Wiring housing on top of a ceiling robot's body. Datum: the seat on the body; rear is +y.

- Body: 150 mm bore; six M6 on 166, first at 30°, screwed from above.
- Lid on top at z 78: 194 across, six M6 on 162, first at 0°.
- Board, 86 across, at z 13: three M3 on 75, first at 60°.
- Also at z 13, 61 mm out: M3 for a cell clip at 180°, M4 for earth at 60°.
- Motor socket on the rear, seated at y 99, centred at z 50: flange 93 × 43, four M4 on 83 × 32, body 64 × 34.
- At 0°, 120° and 240°, three cables go down, spread over 50°: 8 mm at 65 mm out, 6 mm at 66.7 and 4.5 mm at 61.3. A 16 mm plug passes at (52, 12), a 6 mm cable at (48, -12) and a 4 mm cable at (3, 53).
- Light loads; 150 a year.

A round tub with bosses, ribs and a flat for the socket is cheap to cast and slow to cut from solid. It is sand-cast in A356 with its floor up, then milled at rim, floor and socket pad.

The wall is 5 mm and the floor 7, with 1° of draft. Six ribs, 16 mm wide, run down inside the wall and give the lid's screws 12 mm of thread. The socket's pad starts at the rim, where the mould parts, because a pad that stopped short of it would not draw from the sand. It runs on to the foot, which keeps the pattern plain. It is cast up to 2.8 mm proud and milled to y 99.

Three curved slots, 28 mm wide, pass the cables and the plug. Their upper and lower edges are chamfered 0.5 mm, because the 6 mm cables pass 0.3 mm from the slots' walls, and a sharp edge there could cut into their jackets. Bosses lift board, clip and earth terminal 6 mm off the floor. A 3 mm spigot centres the drum, and the M6 heads sit in spot faces at z 5.

CAD program (build123d, mm):

```python
"""Drum. z = 0 is the face that sits on the base."""

import math
from functools import cache
from types import SimpleNamespace as Sizes
from build123d import *

PITCH = {3: 0.5, 4: 0.7, 5: 0.8, 6: 1, 8: 1.25}
TAP_DRILL = {3: 2.5, 4: 3.3, 5: 4.2, 6: 5, 8: 6.8}
CLEARANCE = {3: 3.4, 4: 4.5, 5: 5.5, 6: 6.6, 8: 9}
DRILL_POINT = 0.3  # times the diameter, 118 degrees
WIDE_SLIP = 0.2
LEAD_IN = 0.5
EDGE_BREAK = 0.5  # on the cut edges that a hand or a cable meets
LID_THREAD = 12
NECK_BORE = 150
DRUM_PCD = 166
FILLET = 4
DRAFT = 1.5
DRUM_DRAFT = 1
DRUM_D = 193
DRUM_H = 78
LID_PCD = 162
DRUM_WALL = 5
DRUM_FLOOR = 7
DRUM_SPIGOT = 3
LID_BOSS = 16
SLOT_R, SLOT_W, SLOT_ARC = 56, 28, 48  # cable slots in the drum's floor
BOSS_D, BOSS_Z = 9, 13  # under the board, the cell and the earth terminal
SPOT_D, SPOT_Z = 12, 5  # screw seats in the floor
BOARD_PCD = 75
CELL_R = 61
EARTH_ANGLE = 60
PORT = Sizes(flange=(93, 43), flange_t=4, holes=(83, 32), cutout=(66, 36), corner=5, hood=73, height=29, back=12, pad=97, stock=2.8, thread=10, y=99, z=50)
TOP = (Align.CENTER, Align.CENTER, Align.MAX)


def polar(r, angle):
    return r * math.cos(math.radians(angle)), r * math.sin(math.radians(angle))


def circle_of(pcd, count, first=0):
    return [polar(pcd / 2, first + k * 360 / count) for k in range(count)]


def half_section(*points):
    """A section through (radius, z) points, to revolve about Z."""
    with BuildSketch(Plane.XZ) as section:
        Polygon(*points, align=None)
    return section.sketch


def drilled_depth(d, thread):
    return thread + 3 * PITCH[d]


@cache
def drilled(d, depth):
    """A blind hole, down from z = 0, with the drill's point."""
    with BuildPart() as hole:
        revolve(half_section((0, 0), (d / 2, 0), (d / 2, -depth), (0, -depth - DRILL_POINT * d)), Axis.Z)
    return hole.part


@cache
def tapped(d, thread):
    """A blind tapped hole, down from z = 0."""
    with BuildPart() as hole:
        add(drilled(TAP_DRILL[d], drilled_depth(d, thread)))
        Cylinder(d / 2, thread, align=TOP)
    return hole.part


LID_HOLES = circle_of(LID_PCD, 6)
FLOOR_HOLES = circle_of(DRUM_PCD, 6, 30)
BOARD_HOLES = circle_of(BOARD_PCD, 3, 60)
CELL_HOLE, EARTH_HOLE = polar(CELL_R, 180), polar(CELL_R, EARTH_ANGLE)
PORT_HOLES = [(x * PORT.holes[0] / 2, y * PORT.holes[1] / 2) for x in (-1, 1) for y in (-1, 1)]
PORT_FACE = Plane(origin=(0, PORT.y, PORT.z), x_dir=(-1, 0, 0), z_dir=(0, 1, 0))
PORT_DEPTH = PORT.y - DRUM_D / 2 + 3 * DRUM_WALL
DRUM_FOOT, DRUM_RIM = ((DRUM_D + way * DRUM_H * math.tan(math.radians(DRUM_DRAFT))) / 2 for way in (-1, 1))


def drum_room():
    """The drum's inside, with a rib under each of the lid's screws."""
    with BuildPart() as room:
        with BuildSketch(Plane.XY.offset(DRUM_H)) as plan:
            Circle(DRUM_RIM - DRUM_WALL)
            with PolarLocations(LID_PCD / 2 + LID_BOSS / 2, 6):
                SlotOverall(2 * LID_BOSS, LID_BOSS, mode=Mode.SUBTRACT)
            fillet(plan.vertices().filter_by(lambda corner: math.hypot(corner.X, corner.Y) > DRUM_RIM - DRUM_WALL - 0.1), FILLET)
        extrude(amount=DRUM_FLOOR - DRUM_H, taper=DRUM_DRAFT)
        fillet(room.edges().group_by(Axis.Z)[0], 2)
    return room.part


def drum_bosses(above=0):
    with BuildPart() as bosses:
        with BuildSketch(Plane.XY.offset(DRUM_FLOOR)):
            with Locations(*BOARD_HOLES, CELL_HOLE, EARTH_HOLE):
                Circle(BOSS_D / 2)
        extrude(amount=BOSS_Z - DRUM_FLOOR + above, taper=DRAFT)
        with Locations((0, 0, DRUM_FLOOR)):
            Cylinder(NECK_BORE / 2 - 1, 1, align=TOP)
        fillet(bosses.faces().filter_by(Plane.XY).sort_by(Axis.Z)[1].inner_wires().edges(), 2)
    return bosses.part


def drum_body(spare=0):
    """With the pad under the motors' socket, which starts at the rim, so that it draws from the sand, and runs on to the foot."""
    radius = DRUM_RIM + spare * math.tan(math.radians(DRUM_DRAFT))
    with BuildPart() as body:
        with BuildSketch(Plane.XY.offset(DRUM_H + spare)) as plan:
            Circle(radius)
            RectangleRounded(PORT.pad + 2 * FILLET, PORT.y + PORT.stock, 2 * FILLET, align=(Align.CENTER, Align.MIN))
            fillet(plan.vertices().filter_by(lambda corner: corner.Y > 1 and abs(math.hypot(corner.X, corner.Y) - radius) < 0.01), FILLET)
        extrude(amount=-DRUM_H - 2 * spare, taper=DRUM_DRAFT)
    return body.part


def drum_shell():
    """With its rim, foot and socket pad machined."""
    with BuildPart() as shell:
        add(drum_body())
        split(bisect_by=PORT_FACE, keep=Keep.BOTTOM)
        add(drum_room(), mode=Mode.SUBTRACT)
    return shell.part


def cable_slot(angle, grown=0):
    with BuildSketch() as slot:
        SlotArc(Edge.make_circle(SLOT_R, start_angle=angle - SLOT_ARC / 2, end_angle=angle + SLOT_ARC / 2), SLOT_W + 2 * grown)
    return slot.sketch


def slot_break(angle):
    """What a chamfer takes off a slot's upper edge, which runs onto the foot of a rib."""
    with BuildPart() as chip:
        with BuildSketch(Plane.XY.offset(DRUM_FLOOR - 2 * EDGE_BREAK)):
            add(cable_slot(angle, 2 * EDGE_BREAK))
        extrude(amount=4 * EDGE_BREAK)
        chamfer(chip.edges().group_by(Axis.Z)[0], 3 * EDGE_BREAK)
    return chip.part


with BuildPart() as drum:
    add(drum_shell())
    chamfer(drum.edges().group_by(Axis.Z)[0] + drum.edges().group_by(Axis.Z)[-1], EDGE_BREAK)
    Cylinder((NECK_BORE - WIDE_SLIP) / 2, DRUM_SPIGOT, align=TOP)
    chamfer(drum.edges().sort_by(Axis.Z)[0], LEAD_IN)
    add(drum_bosses())
    for angle in (0, 120, 240):
        extrude(cable_slot(angle), BOSS_Z, both=True, mode=Mode.SUBTRACT)
        add(slot_break(angle), mode=Mode.SUBTRACT)
    chamfer(drum.faces().sort_by(Axis.Z)[0].inner_wires().edges(), EDGE_BREAK)
    with Locations(*[(x, y, DRUM_H) for x, y in LID_HOLES]):
        add(tapped(6, LID_THREAD), mode=Mode.SUBTRACT)
    with Locations(*[(x, y, DRUM_FLOOR) for x, y in FLOOR_HOLES]):
        CounterBoreHole(CLEARANCE[6] / 2, SPOT_D / 2, DRUM_FLOOR - SPOT_Z, DRUM_FLOOR)
    with Locations(*[(x, y, BOSS_Z) for x, y in (*BOARD_HOLES, CELL_HOLE)]):
        Hole(3 / 2, BOSS_Z + DRUM_SPIGOT)
    with Locations((*EARTH_HOLE, BOSS_Z)):
        Hole(4 / 2, BOSS_Z + DRUM_SPIGOT)
    with BuildSketch(PORT_FACE):
        RectangleRounded(*PORT.cutout, PORT.corner)
    extrude(amount=-PORT_DEPTH, mode=Mode.SUBTRACT)
    chamfer(drum.faces().filter_by(PORT_FACE).sort_by(Axis.Y)[-1].inner_wires().edges(), EDGE_BREAK)
    with Locations(*[PORT_FACE.location * Pos(x, y) for x, y in PORT_HOLES]):
        add(tapped(4, PORT.thread), mode=Mode.SUBTRACT)

result = drum.part
```
